Thirty glass slides, 26 mm wide and 148 g together, stand on edge across two of these in a staining rack, one near each side; 400 are needed a year. The rack's end plates are 1.5 mm thick with inner faces 121 mm apart, and from the rack's middle and foot their 2.4 mm holes for 2.2 x 9.5 mm tapping screws lie 10.5 mm out and 4 mm up. The slides' lower edges belong 8 mm above the foot, nothing may reach more than 15 mm from the middle, and the rack passes through xylene, alcohol, dilute acid, water and air at 70 °C.

The load is tiny, about 0.7 N on each rail, so the choice turns on chemicals and on the glass. Acetal bears solvents, water and 70 °C and does not chip the slides' edges. Mineral acids attack it below about pH 4, even when dilute, and acid alcohol with 1% hydrochloric acid is near pH 1. Short dips that are rinsed off in water only slow the attack, so acetal misses the brief. The rail must be of PVDF instead, sawn from 8 mm sheet: it bears the acid as well as the solvents, water and 70 °C, and is no harder on the glass. Until then, an acetal rail that turns chalky or cracks must be replaced.

Square bar of 8 mm, sawn to 121 mm, needs no further shaping. With its screws 4 mm up it stands level with the rack's foot and puts the slides at 8 mm. It covers 6.5 to 14.5 mm from the middle, so each slide, whose edge is at 13 mm, rests on 6.5 mm at either side and its centre stays open to the liquid. The sag under the slides is about 0.02 mm in acetal and 0.025 mm in PVDF.

Each end has a 1.7 mm hole, 9 mm deep. The tapping screw enters by 8 mm after the end plate, and almost 3 mm of plastic remain round it.

The model, in OpenSCAD:

```openscad
// Rack rail, along y. The origin is the bar's centre, which lies 10.5 mm out from the rack's middle and 4 mm above its foot.

$fn = 96;

eps = 0.01;

SIDES = [1, -1];  // the bar's two ends, along y
RACK_L = 124;
RACK_T = 1.5;
RACK_RAIL = 8;
RAIL_PILOT = [1.7, 9];  // diameter, depth

RACK_INSIDE = RACK_L - 2 * RACK_T;

// Hole that starts at the origin and runs along -y.
module bore(d, depth) {
    rotate([90, 0, 0])
        translate([0, 0, -eps])
            cylinder(d = d, h = depth + eps);
}

difference() {
    cube([RACK_RAIL, RACK_INSIDE, RACK_RAIL], center = true);
    for (s = SIDES)
        rotate([0, 0, s > 0 ? 0 : 180])
            translate([0, RACK_INSIDE / 2, 0])
                bore(RAIL_PILOT[0], RAIL_PILOT[1]);
}
```
